In the scissor lift of an inspection robot, this link joins the lattice to the housing above or the tray below; 200 a year. Its centre pivot is the datum. The next stage's pivot lies 131 mm away, and the housing's pin 103 mm away on the other side, turned 6° off that line. At the first two it turns on 4.94 mm sleeves, with 2.6 mm between thrust washers; at the third an M3 screw clamps it to a stud. Folded, the next link, an S bowed 16 mm each way, lies 20.6 mm off in the same plane. With the lift fully down, the short arm stands at 64° and its end takes 225 N vertically when the robot brakes.

The load makes this a strength problem in a thin space. The washers leave 2.6 mm, so I use 2 mm sheet, which still fits with powder coat on it. At 64° the short arm gives the 225 N a lever of 45 mm, or 10 N m at the centre pivot. A 12 mm wide link with a 5 mm hole has 44 mm³ there, so the stress is about 230 MPa. That leaves mild steel no margin and settles S355, laser-cut flat.

The outline follows the neighbour's S, with the long arm bowed 16 mm, so the links nest when folded: 20.6 mm of pitch less 12 mm of width leaves roughly 8 mm between them at the bows, and about 5 mm where they slope most. The centre and long-arm holes are reamed to 5 mm, for 0.06 mm of play on the sleeves. The short end has a 3.1 mm hole, because there the link is clamped to its stud and doesn't turn on the screw.

The model, in CadQuery:

```python
"""Outer end link."""

import math
import cadquery as cq

SIDES = (-1, 1)
LINK_ARM = 131
SHORT_ARM = 103
SHORT_TURN = 6
LINK_BOW = 16
LINK_W = 12
LINK_T = 2
PIVOT_D = 5
Z = cq.Vector(0, 0, 1)


def polar(radius, degrees):
    return radius * math.cos(math.radians(degrees)), radius * math.sin(math.radians(degrees))


SHORT_END = polar(SHORT_ARM, SHORT_TURN)


def link_spine(upper_end):
    """An S of two arcs, so that the links nest when folded."""
    lower = cq.Edge.makeThreePointArc(
        cq.Vector(-LINK_ARM, 0, 0), cq.Vector(-LINK_ARM / 2, LINK_BOW, 0), cq.Vector(0, 0, 0)
    )
    upper = cq.Edge.makeTangentArc(cq.Vector(0, 0, 0), lower.tangentAt(1), cq.Vector(*upper_end, 0))
    return lower, upper


ROD_HOLE = 3.1
upper_end = SHORT_END
holes = (PIVOT_D, PIVOT_D, ROD_HOLE)

lower, upper = link_spine(upper_end)
right, left = [
    [
        arc.positionAt(t) + Z.cross(arc.tangentAt(t)) * (side * LINK_W / 2)
        for arc in (lower, upper)
        for t in (0, 0.5, 1)
    ]
    for side in SIDES
]
lower_tip = lower.positionAt(0) - lower.tangentAt(0) * (LINK_W / 2)
upper_tip = upper.positionAt(1) + upper.tangentAt(1) * (LINK_W / 2)

link = (
    cq.Workplane("XY")
    .moveTo(right[0].x, right[0].y)
    .threePointArc(right[1], right[2])
    .threePointArc(right[4], right[5])
    .threePointArc(upper_tip, left[5])
    .threePointArc(left[4], left[3])
    .threePointArc(left[1], left[0])
    .threePointArc(lower_tip, right[0])
    .close()
    .extrude(LINK_T / 2, both=True)
)
for at, d in zip(((-LINK_ARM, 0), (0, 0), upper_end), holes):
    link = link.cut(cq.Workplane("XY").moveTo(*at).circle(d / 2).extrude(LINK_T, both=True))

result = link
```
